A ring bender's base cabinet is 630 wide, 800 deep and 720 high outside. We need its left and rear walls as one part, 150 a year, for dusty workshops. Measure from the front left bottom corner.

The front sheet meets it 30 back on the left and 600 along the rear. Deck and floor join inside, their tops at 720 and 25.

On the left wall, back/up:
- switch box 440 x 490 behind, centre 420/455; its door seals and latches on the wall
- hinges, M5: 661/267, 283, 597, 613
- control socket, 18 x 50 upright, 72/182; M4 37 above and below
- mains inlet, withdrawn outward, 70 round, 720/130; M5 on a 92 square
- floor feet at 85 and 715 back, sharing 490 × 9.81/2 = 2.4 kN

A 26.5 mm drain comes through the rear wall, 435 from the left and 56 up.

Two walls have to carry a door, a socket and an inlet, and let a drain through. I cut both from one 4 mm S235 sheet by laser, openings included, and fold it once. The bend makes the rear left corner, so the part has only two upright seams, both on flat wall.

Weight hardly matters: 2.4 kN on the 365 x 4 mm of left wall that remain beside the doorway is 1.6 MPa. The threads need the thickness. In 4 mm an M5 gets five turns, so hinges and inlet screw in from outside without nuts.

The doorway is 400 x 450, which is 20 mm smaller than the switch box on every side. That land carries the door's seal and gives the latch an edge to pull on.

The inlet's 80 mm hole leaves 5 mm round its box, so the whole unit comes out through the wall. The drain's 32 mm hole leaves almost 3 mm all round.

The model, in FreeCAD:

```python
"""Base back. Rear and left wall, with the doorway, the mains inlet, the control socket and the way to the oil drain.

x runs to the right from the middle of the base's width, y rearward and z up; the front left bottom corner lies at (-315, 0, 0)."""

import math

import FreeCAD as App
import Part
from FreeCAD import Vector

RIGHT = Vector(1, 0, 0)
FRONT = Vector(0, -1, 0)
UP = Vector(0, 0, 1)
SIDES = (1, -1)
BASE_W, BASE_D, BASE_H, WALL = 630, 800, 720, 4
HALF = BASE_W / 2
SEAM = 30  # the seams lie on the left and rear walls
FLOOR_TOP = 25
TANK_X = 120
SKID_T = 5
TANK_Z = FLOOR_TOP + SKID_T
DRAIN_Z = 26
SOCKET_D = 32
DOOR_Y = 420
DOOR_Z = 455
DOOR_W = 440
DOOR_H = 490
DOOR_LAP = 20
HINGE_Y = DOOR_Y + DOOR_W / 2 + 7
HINGE_ZS = (290, 620)
HINGE_SCREWS = ((14, -7), (14, -23))
INLET_Y = 720
INLET_Z = 130
INLET_BOX_HOLE = 80
INLET_FLANGE_SCREWS = [(a * 46, b * 46) for a in SIDES for b in SIDES]
PLUG_Y = 72
PLUG_Z = 182
PLUG_SCREW_Y = 37
PLUG_OPENING = (22, 56)


def folded(t):
    """Section of the sheet round the rear left corner; the inside radius is one thickness."""
    x, y = -HALF + 2 * t, BASE_D - 2 * t  # centre of the bend

    def bend(r):
        d = r * math.sqrt(0.5)
        return Part.Arc(Vector(x, y + r, 0), Vector(x - d, y + d, 0), Vector(x - r, y, 0)).toShape()

    outer = [Vector(HALF - SEAM, BASE_D, 0), Vector(x, BASE_D, 0), Vector(-HALF, y, 0), Vector(-HALF, SEAM, 0)]
    inner = [Vector(HALF - SEAM, BASE_D - t, 0), Vector(x, BASE_D - t, 0), Vector(-HALF + t, y, 0), Vector(-HALF + t, SEAM, 0)]
    return Part.Face(Part.Wire([
        Part.makeLine(outer[0], outer[1]),
        bend(2 * t),
        Part.makeLine(outer[2], outer[3]),
        Part.makeLine(outer[3], inner[3]),
        Part.makeLine(inner[3], inner[2]),
        bend(t),
        Part.makeLine(inner[1], inner[0]),
        Part.makeLine(inner[0], outer[0]),
    ]))


def opening(y, z, w, h, r):
    """Cutter for a rounded opening in the left wall, centred on y, z."""
    box = Part.makeBox(WALL, w, h, Vector(-HALF, y - w / 2, z - h / 2))
    return box.makeFillet(r, [e for e in box.Edges if e.BoundBox.XLength > WALL / 2])


def hole(y, z, r):
    """Cutter for a round hole in the left wall."""
    return Part.makeCylinder(r, WALL, Vector(-HALF, y, z), RIGHT)


sheet = folded(WALL).extrude(UP * BASE_H)

cuts = [opening(DOOR_Y, DOOR_Z, DOOR_W - 2 * DOOR_LAP, DOOR_H - 2 * DOOR_LAP, 8)]
cuts.append(opening(PLUG_Y, PLUG_Z, *PLUG_OPENING, 3))
cuts += [hole(PLUG_Y, PLUG_Z + s * PLUG_SCREW_Y, 2) for s in SIDES]
cuts.append(hole(INLET_Y, INLET_Z, INLET_BOX_HOLE / 2))
cuts += [hole(INLET_Y + y, INLET_Z + z, 2.5) for y, z in INLET_FLANGE_SCREWS]
cuts += [hole(HINGE_Y + y, level + z, 2.5) for level in HINGE_ZS for y, z in HINGE_SCREWS]
cuts.append(Part.makeCylinder(SOCKET_D / 2, WALL, Vector(TANK_X, BASE_D, TANK_Z + DRAIN_Z), FRONT))

result = sheet.cut(cuts)
Part.show(result)
```
